- Filter surface in the front wall of a pool robot's debris basket. It stops grains of 0.2 mm and lets water through.
- The basket's plastic frame is moulded round its edge.
- Datum: the wall's foot, on the centre line.
- The windows together span heights 30 to 142 mm, and reach 84 mm to each side at the bottom and 89 mm at the top.
- Bars 5 mm wide cross them: three uprights at -45, 0 and +45 mm, and a rail at height 86 mm.
- The wall is flat to 91 mm each side at its foot and to 97 mm at height 146 mm. Beyond that it curves.
- Up to 2 kPa of suction when clogged; rinsed with a hose.
- 60,000 a year.

Holes this fine can't be moulded into the frame, so the filter is a woven cloth: polyester of 180 microns, 0.3 mm thick. One steel-rule cut makes the blank.

One piece covers all eight windows, so the bars hold it as well as the edge. The largest full panes between the uprights are 40 x 53.5 mm. Clogged, each carries 0.002 × 40 × 53.5 = 4.3 N, which is little for its length of gripped edge.

The outline is a trapezium, 176 mm wide at the bottom and 186 mm at the top, from height 26 to 146 mm. That gives the plastic 4 mm of cloth to hold all round. It also stays on the flat part of the wall, where the mould can press the cloth down without a crease.

The corners have a 4 mm radius, so they don't fray or fold when the cloth is laid in the mould.

CAD program (FreeCAD, mm):

```python
"""Front mesh."""

import FreeCAD as App
import Part
from FreeCAD import Vector

MESH_T = 0.3
MESH_CORNER = 4
FRONT_MESH = [(-88, 26), (88, 26), (93, 146), (-93, 146)]

corners = [Vector(x, y, 0) for x, y in FRONT_MESH]

cloth = Part.Face(Part.makePolygon(corners + corners[:1])).extrude(Vector(0, 0, MESH_T))
upright = [e for e in cloth.Edges if abs(e.CenterOfMass.z - MESH_T / 2) < 0.01]
cloth = cloth.makeFillet(MESH_CORNER, upright)

result = cloth
Part.show(result)
```
